On each side of a wheelchair seat a bought recliner gear, 76 mm across, must be held above and behind the seat's side rail, with its outer face flush with the rail's outer face; its axis is the datum, and the rail ends 71 mm forward of it. The gear offers three M6 threads and, midway between them, three 8 mm pins standing 4 mm proud, all on a 26 mm radius with one thread straight up, and an 8 mm hexagon shaft passes through its middle; the rail has M10 threads 130 mm below the axis, at 89 and 174 mm forward, and an armrest foot covers its face from 188 mm forward. The backrest loads each side with 155 N m and 515 N rearward, 17 degrees below level, and we need 600 a year.

Since gear and rail share one plane, the bracket can be a flat plate on their outer faces, with no bend. It is laser-cut from 4.76 mm S235, thicker than the pins are long, so they don't stand proud outside.

The pins take the torque: 155 N m over three pins at 26 mm is 2 kN each. Their holes are reamed to 8 mm, because clearance there would be felt as play at the headrest. The M6 screws, in 6.6 mm holes, only clamp. A 14 mm hole clears the shaft.

At the rail the moment grows to about 240 N m, which the two M10 screws, 85 mm apart, take as 2.8 kN each. Their holes are 10.4 mm. The neck between gear and rail is over 70 mm deep and sees about 50 MPa, with large radii on its edges. The front edge ends 13 mm past the screw, just short of the armrest's foot.

CAD program (CadQuery, mm):

```python
"""Recliner bracket. x runs to the rear and y up; the gear's axis lies at (-105, 545)."""

from math import cos, radians, sin
import cadquery as cq

PLATE_5 = 4.76
CLEAR = {4: 4.5, 5: 5.5, 6: 6.6, 8: 9, 10: 11, 12: 13}
RAIL_Z = 415
RAIL_Y = (-543, -176)
RECLINE_AT = (-105, 545)
RECLINER_D = 76
RECLINER_BOLTS = 26
FIXED_HOLES = (0, 120, 240)
FIXED_PINS = (60, 180, 300)
RECLINER_PIN = (8, 4)
BRACKET_BOLTS_Y, BRACKET_HOLE = (-279, -194), 10.4  # two M10 in tapped bosses of the rail


def toward(start, angle, length):
    return (start[0] + length * cos(radians(angle)), start[1] + length * sin(radians(angle)))


(y, z), r, front = RECLINE_AT, RECLINER_D / 2, BRACKET_BOLTS_Y[0] - 13

# the third number rounds that corner
outline = [
    (front, RAIL_Z - 14, 10),
    (RAIL_Y[1], RAIL_Z - 14, 14),
    (y + r, z - 45, 50),
    (y + r, z + r, r - 1),
    (y - r, z + r, r - 1),
    (y - r - 28, z - 40, 60),
    (front, RAIL_Z + 20, 12),
]

bracket = (
    cq.Workplane("XY")
    .polyline([p[:2] for p in outline])
    .close()
    .pushPoints([RECLINE_AT])
    .circle(7)
    .pushPoints([toward(RECLINE_AT, 90 + a, RECLINER_BOLTS) for a in FIXED_HOLES])
    .circle(CLEAR[6] / 2)
    .pushPoints([toward(RECLINE_AT, 90 + a, RECLINER_BOLTS) for a in FIXED_PINS])
    .circle(RECLINER_PIN[0] / 2)
    .pushPoints([(b, RAIL_Z) for b in BRACKET_BOLTS_Y])
    .circle(BRACKET_HOLE / 2)
    .extrude(PLATE_5)
)
for px, py, radius in outline:
    corner = cq.selectors.NearestToPointSelector((px, py, PLATE_5 / 2))
    bracket = bracket.edges(corner).fillet(radius)

result = bracket
```
